The figure on a serving robot wears a rigid long dress, made in two halves that meet in the plane of its spine, and this is the front one; 100 a year. It stands on a flange whose top is 320 above the floor, about 416 wide and reaching 175 ahead of the spine, and ends level with a waist plate at 925, where the dress should be about 226 wide and reach 83 ahead. The waist plate, and a ring 3 mm thick that lies on the flange, are glued inside it. The back half and an 8 mm thick rib behind each seam join it along both sides; it bears knocks from chairs and the tug of an apron, gets splashed, and must look smooth when painted.

A smooth shell 605 mm high is needed a hundred times a year. That suits thermoforming: one former and no closed mould. ABS draws well, glues well and takes paint.

Splitting the dress in the spine's plane makes the front widest at its open edge at every height, so it lifts off the former without undercuts. The sections are full ovals that narrow steadily from hem to waist, with no tight corners for the sheet to thin over.

The wall is 3 mm after forming. The former has the shape of the inside, because the ribs and plates are glued there and need a true surface. The outside is painted anyway.

I trim the side edges and the hem 0.15 mm short of what they meet. Then the two halves can't hold each other off the ribs, and the fine seam is filled before painting.

The part in build123d (millimetres):

```python
"""Dress front."""

import functools
import math
from build123d import *

HALF_W = 250
DECK_Z = 317
WALL = 3
TRIM = 0.15  # the dress's halves are trimmed this far short of what they meet
HEM_Z = DECK_Z + WALL
WAIST_Z = 930
DRESS_Z = WAIST_Z - 5  # 5 under the figure's upper body, which hangs clear of the dress and may vary in length
DRESS = ((300, 209, 176, 146, 2.3), (400, 203, 171, 143, 2.3), (550, 186, 155, 131, 2.3), (700, 160, 130, 113, 2.3),
         (820, 134, 103, 95, 2.3), (890, 117, 86, 82, 2.4), (945, 111, 81, 77, 2.4))


def even(rows, count):
    """Rows at even steps, on curves that pass through the given ones and never overshoot them."""
    steps = [math.dist(a[:2], b[:2]) + 0.6 * math.dist(a[3:7], b[3:7]) for a, b in zip(rows, rows[1:])]
    rates = [[(v - u) / h for u, v in zip(a, b)] for a, b, h in zip(rows, rows[1:], steps)]
    slopes = [rates[0], *([2 * p * q / (p + q) if p * q > 0 else 0 for p, q in zip(a, b)] for a, b in zip(rates, rates[1:])), rates[-1]]
    out = []
    for i in range(count):
        s, k = i * sum(steps) / (count - 1), 0
        while k < len(steps) - 1 and s > steps[k]:
            s, k = s - steps[k], k + 1
        t, h = s / steps[k], steps[k]
        out.append([(1 + 2 * t) * (1 - t) ** 2 * a + t * (1 - t) ** 2 * h * p + t * t * (3 - 2 * t) * b + t * t * (t - 1) * h * q
                    for a, b, p, q in zip(rows[k], rows[k + 1], slopes[k], slopes[k + 1])])
    return out


def ring(row, folds):
    """Points round one section, from its back."""
    y, z, tilt, inner, outer, front, back, n, ripple = row
    count, points = max(4 * folds, 32), []
    for k in range(count):
        t = 2 * math.pi * k / count
        c, s = -math.sin(t), math.cos(t)
        r = (abs(c) ** n + abs(s) ** n) ** (-1 / n)
        wave = ripple * (1 + math.cos(folds * t)) / 2
        u, v = r * c * ((outer if c > 0 else inner) + wave), r * s * ((back if s > 0 else front) + wave)
        points.append(Vector(u, y + v * math.cos(math.radians(tilt)), z + v * math.sin(math.radians(tilt))))
    return points


@functools.cache
def skin(rows, wall=0, folds=0, count=36):
    """A smooth solid through the rows; with wall, the same surface sunk so far along its normals."""
    full = [(*r, 0) if len(r) == 8 else (0, r[0], 0, r[1], *r[1:5], sum(r[5:])) for r in rows]
    laid = even(full, count)
    net = [ring(row, folds) for row in laid]
    if wall:
        sunk = [[p - (row[(j + 1) % len(row)] - row[j - 1]).cross(net[min(i + 1, count - 1)][j] - net[max(i - 1, 0)][j]).normalized() * wall
                 for j, p in enumerate(row)] for i, row in enumerate(net)]
        net = []
        for i, row in enumerate(sunk):  # each sunk ring is laid back into one plane
            way = Vector(0, 0, 1).rotate(Axis.X, laid[i][2])
            level, flat = sum(p.dot(way) for p in row) / len(row), []
            for j, p in enumerate(row):
                k = min(max(i - (p.dot(way) > level), 0), count - 2)
                a, b = sunk[k][j], sunk[k + 1][j]
                q = a + (b - a) * min(max((level - a.dot(way)) / (b - a).dot(way), -1), 2)
                flat.append(q + way * (level - q.dot(way)))
            net.append(flat)
    return Solid.make_loft([Wire([Edge.make_spline(r, periodic=True, parameters=list(range(len(r) + 1)))]) for r in net])


def slab(x=(-600, 600), y=(-600, 600), z=(0, 1700)):
    """The room between planes."""
    return Solid.make_box(x[1] - x[0], y[1] - y[0], z[1] - z[0], Plane((x[0], y[0], z[0])))


def dress_skin(wall=0):
    return skin(DRESS, wall, count=20)


y = (-HALF_W, -TRIM)

with BuildPart() as half:
    add(dress_skin())
    add(slab(y=y, z=(HEM_Z + TRIM, DRESS_Z)), mode=Mode.INTERSECT)
    add(dress_skin(WALL), mode=Mode.SUBTRACT)

result = half.part
```
